- Plain bearing for a guide roller that presses on the blade beam of a hydraulic shear.
- Roller: hardened steel, bore 55.00 mm, 60 mm wide. It runs between two prongs 61 mm apart, and the bush must turn with it.
- Pin: hardened and ground, 45.04 mm diameter, fixed in the prongs.
- Load: 14 kN from springs, always on the same side of the pin.
- Motion: slow and to and fro, 210 mm of beam travel under a roller of 120 mm diameter.
- Grease comes along a groove in the pin's unloaded side and ends at the middle of the roller's width.
- Scale dust is in the air; greasing is weekly.
- 120 pieces a year.

Slow swinging under a steady load, with weekly grease, suits a plain bronze bush. It is turned from cored CuSn12 bar, which saves drilling out the middle.

The outside is 55.05 mm, so 0.05 mm of interference makes it turn with the roller. Pressing closes the bore by about as much. I therefore turn the bore to 45.16 mm, which leaves 45.11 mm and 0.07 mm of running clearance on the pin. Bored to the pin's size, it would seize on assembly.

It is as long as the roller, 60 mm. Less the groove and the chamfers, the pressure is 14,000 / (45 × 53) = 5.9 MPa, which is light for this bronze.

A groove 5 mm wide and 1 mm deep runs round the middle of the bore. It meets the end of the pin's groove and carries the grease round to the loaded side. Both ends have a lead-in outside for pressing and a 1 mm chamfer in the bore.

CAD program (build123d, mm):

```python
"""Front roller bush. Its bore closes by 0.05 when it is pressed in."""

from build123d import *

CUT = Mode.SUBTRACT
ROLLER_W = 60
FRONT_PIN = 45


def outline(points):
    """A polygon; a third number rounds that corner."""
    if sum(a[0] * b[1] - b[0] * a[1] for a, b in zip(points, points[1:] + points[:1])) < 0:
        points = points[::-1]
    with BuildSketch() as sketch:
        Polygon(*[p[:2] for p in points], align=None)
        for u, v, radius in (p for p in points if len(p) == 3):
            fillet(sketch.vertices().sort_by_distance((u, v, 0))[0], radius)
    return sketch.sketch


def turned(profile, mode=Mode.ADD):
    """Revolves a profile of (diameter, z) about z."""
    revolve(Plane.XZ * outline([(d / 2, *rest) for d, *rest in profile]), Axis.Z, mode=mode)


def ring_groove(floor, face, start, width):
    turned([(floor, start), (face, start), (face, start + width), (floor, start + width)], CUT)


bore = FRONT_PIN + 0.16
outside = FRONT_PIN + 10.05
length = ROLLER_W
groove_at = None
edge = 1

end = [(bore, edge), (bore + 2 * edge, 0), (outside - 1.5, 0), (outside, 2)]
with BuildPart() as bush:
    turned(end + [(d, length - z) for d, z in end[::-1]])
    ring_groove(bore + 2, bore, (groove_at or length / 2) - 2.5, 5)

result = bush.part
```
